A 25 kg drone lands on grass on three legs, and this is the front one, used left and right: 300 a year. Measured down from its top, it slips over a hollow spigot 60 mm long, a rounded section of 84 x 22 mm at the top and 78 x 20 at its end. Above the leg the fairing continues as an 88 x 26 section. The spigot takes four 2.9 mm tapping screws, 10 down and 25 to either side of the middle, two on each flank. At 318 down sits a foot of 57 x 16, with a central peg 6 in diameter and 2 high, drilled through as a drain, and two 2.9 mm tapping screws from below, 14 either side of it, which reach 7 into the leg. The ground is 325 down. A rough landing pushes the foot with 122 N across the thin direction, from -20 to 50 °C.

The worst place is the end of the spigot, 265 mm above the ground. There the leg is about 82 x 24 mm, and with a 1.7 mm wall its section modulus is some 2,030 mm³, so 122 N × 265 mm gives 16 MPa. Sintered PA12 bears more than twice that, and bends before it breaks.

I make the leg as one closed tube. Two glued halves would be cheaper to form, but the spigot pries at the top edges and would open the seam. The shape tapers evenly from the fairing's section to the foot's.

A 1.2 mm web joins the two flanks from just below the spigot to 8 mm above the foot's face and keeps them from buckling. The floor is 2 mm thick, with two 7 mm bosses that give the foot's screws their full depth. A 6.3 mm hole in the floor takes the peg and drains the leg. Loose powder leaves through the open top.

The model, in CadQuery:

```python
"""Front leg."""

import math
import cadquery as cq

LEG_WALL, SOLE, FOOT_SCREW_X = 1.7, 7, 14
LEG_WEB, LEG_SPIGOT, FOOT_PEG, FOOT_SEAT = 1.2, 60, (6, 2), 2.5
FRONT_LEG = dict(top=325, chord=(88, 57), thick=(26, 16))
SIDES = (1, -1)


def sin(angle):
    return math.sin(math.radians(angle))


def cos(angle):
    return math.cos(math.radians(angle))


def root_of(f, low, high):
    for _ in range(32):
        middle = (low + high) / 2
        low, high = (middle, high) if f(middle) < 0 else (low, middle)
    return low


def spline(points):
    return cq.Edge.makeSpline(points, parameters=list(range(len(points))))


def quadrant(p, q, count):
    """Points on a^p + b^q = 1, from (0, 1) to (1, 0)."""
    turns = [90 * k / count for k in range(1, count)]
    reach = [root_of(lambda r: (r * sin(t)) ** p + (r * cos(t)) ** q - 1, 0, 1.5) for t in turns]
    return [(0, 1), *((r * sin(t), r * cos(t)) for r, t in zip(reach, turns)), (1, 0)]


def half_oval(y, half, high, n):
    """Half of a rounded section across y, from rim to rim."""
    arc = quadrant(n, n, 8)
    return [cq.Vector(way * half * a, y, high * b) for way, part in ((1, arc[:0:-1]), (-1, arc)) for a, b in part]


def leg_line(leg, down, inset, side=1):
    """Half a leg's section, so far below its top. The leg runs along y, and its chord along x."""
    t = down / (leg["top"] - SOLE)
    chord, thick = (a + (b - a) * t for a, b in (leg["chord"], leg["thick"]))
    return half_oval(down, chord / 2 - inset, side * (thick / 2 - inset), 2.3)


def leg_solid(leg, start, end, inset):
    wires = [
        cq.Wire.assembleEdges([spline(leg_line(leg, down, inset, side)) for side in SIDES])
        for down in (start, end)
    ]
    return cq.Workplane(obj=cq.Solid.makeLoft(wires, True))


def leg_screws(leg):
    """Two screws a side, square to the leg's skin."""
    line, lower = leg_line(leg, 10, 0), leg_line(leg, 20, 0)
    return [
        cq.Plane(origin=line[k], normal=(line[k - 1] - line[k + 1]).cross(lower[k] - line[k]))
        for k in (5, 11)
    ]


def foot_pegs(d, y0, y1):
    return (
        cq.Workplane("ZX", origin=(0, y0, 0))
        .pushPoints([(0, side * FOOT_SCREW_X) for side in SIDES])
        .circle(d / 2)
        .extrude(y1 - y0)
    )


leg = FRONT_LEG

length = leg["top"] - SOLE
seat = length + FOOT_SEAT

web_start, web_end = LEG_SPIGOT + 2, length - 8
web = cq.Workplane("XY").box(LEG_WEB, web_end - web_start, 40).translate((0, (web_start + web_end) / 2, 0))
hollow = leg_solid(leg, -1, length - 2, LEG_WALL).cut(web)

result = leg_solid(leg, 0, length, 0).cut(hollow).union(foot_pegs(7, seat - 11, length - 1))

for spot in leg_screws(leg):
    screw = cq.Workplane(spot).workplane(offset=-4).circle(3.2 / 2).extrude(5)
    result = result.cut(screw).cut(screw.rotate((0, 0, 0), (0, 1, 0), 180))

foot_peg = cq.Workplane("ZX", origin=(0, length - 3, 0)).circle((FOOT_PEG[0] + 0.3) / 2).extrude(4)
result = result.cut(foot_pegs(2.2, seat - 12, seat)).cut(foot_peg)
```
